Tenants must be able to padlock the lid over their breaker on our outdoor meter cabinet. Please design the piece that the padlock goes through. Measure from the cover's outer face and the middle of the lid's slot.

The cover is 1.5 mm steel, with a slot 21 mm wide from 2 mm below that middle to 5 mm above. A lid frame on the cover has a 21 x 4 mm slot, 2 to 4 mm out. The shut lid's own slot is 23 x 5.5 mm and ends 14 mm out; the lid hinges 104 mm higher. Above the slot its face climbs at 29°, so a 7.9 mm shackle, passed through up and down, has to lie tilted. Frame and cover have holes of 4.1 and 4.2 mm, 12 mm above the middle.

You have 6 mm behind the cover's outer face, 18 mm at the rivet holes, and 60 mm in front. People will tug at the lock. 6,000 a year.

The padlock has to hold in front of the lid, and a tug on it must end in the cover. So this is an angle of 3 mm DC01 steel: a blade that stands out through all three slots, and a foot that lies behind the cover. A pull presses the foot against the sheet, and the single 4 mm rivet only has to stop it tipping.

The blade is 20 mm wide, which leaves 0.5 mm a side in the frame and 1.5 mm in the lid. Its eye is 12 mm, centred 20 mm out, so it begins at 14 mm, just where the lid's slot ends. That leaves 4.1 mm for a 7.9 mm shackle to tilt. The tip is rounded, with 3 mm of metal beyond the eye.

The bend's inside radius of 3 mm ends 4.5 mm above the blade's middle, inside the cover's slot, so the foot lies flat. At 6,000 a year a progressive die pierces, bends and crops it; zinc plating follows.

CAD program (FreeCAD, mm):

```python
"""Hasp. Riveted behind the cover; origin in the middle of its blade, on the cover's face."""

import math
import FreeCAD as App
import Part
from FreeCAD import Vector

T = 1.5  # the cover's sheet
RIVET_HOLE = 4.1
HASP_Y, HASP_W, HASP_T, HASP_OUT, HASP_EYE, HASP_EYE_Z = -104, 20, 3, 29, 12, 20  # the eye takes a 7.9 shackle, tilted along the lid's slope
HASP_RIVET = (0, -92)
RIVET_EDGE = 7

rivet_y = HASP_RIVET[1] - HASP_Y
back = -HASP_T / 2
bottom = -T - HASP_T
end = rivet_y + RIVET_EDGE
inner = HASP_T  # inside radius of the bend
outer = inner + HASP_T
bend_y, bend_z = back + outer, bottom + outer


def point(y, z):
    return Vector(-HASP_W / 2, y, z)


def bend(r):
    """Quarter round from the blade to the foot."""
    d = r * math.sqrt(0.5)
    return Part.Arc(point(bend_y - r, bend_z), point(bend_y - d, bend_z - d), point(bend_y, bend_z - r)).toShape()


section = Part.Wire([
    Part.makeLine(point(back, HASP_OUT), point(back, bend_z)),
    bend(outer),
    Part.makeLine(point(bend_y, bottom), point(end, bottom)),
    Part.makeLine(point(end, bottom), point(end, bottom + HASP_T)),
    Part.makeLine(point(end, bottom + HASP_T), point(bend_y, bottom + HASP_T)),
    bend(inner),
    Part.makeLine(point(back + HASP_T, bend_z), point(back + HASP_T, HASP_OUT)),
    Part.makeLine(point(back + HASP_T, HASP_OUT), point(back, HASP_OUT)),
])
hasp = Part.Face(section).extrude(Vector(HASP_W, 0, 0))

corners = [e for e in hasp.Edges
           if e.CenterOfMass.z > HASP_OUT - 0.01 and abs(e.CenterOfMass.x) > HASP_W / 2 - 0.01]
hasp = hasp.makeFillet(HASP_W / 2 - 1, corners)

eye = Part.makeCylinder(HASP_EYE / 2, 2 * HASP_T, Vector(0, -HASP_T, HASP_EYE_Z), Vector(0, 1, 0))
rivet_hole = Part.makeCylinder(RIVET_HOLE / 2, T + HASP_T, Vector(0, rivet_y, -T - HASP_T))
hasp = hasp.cut(eye).cut(rivet_hole)

result = hasp
Part.show(result)
```
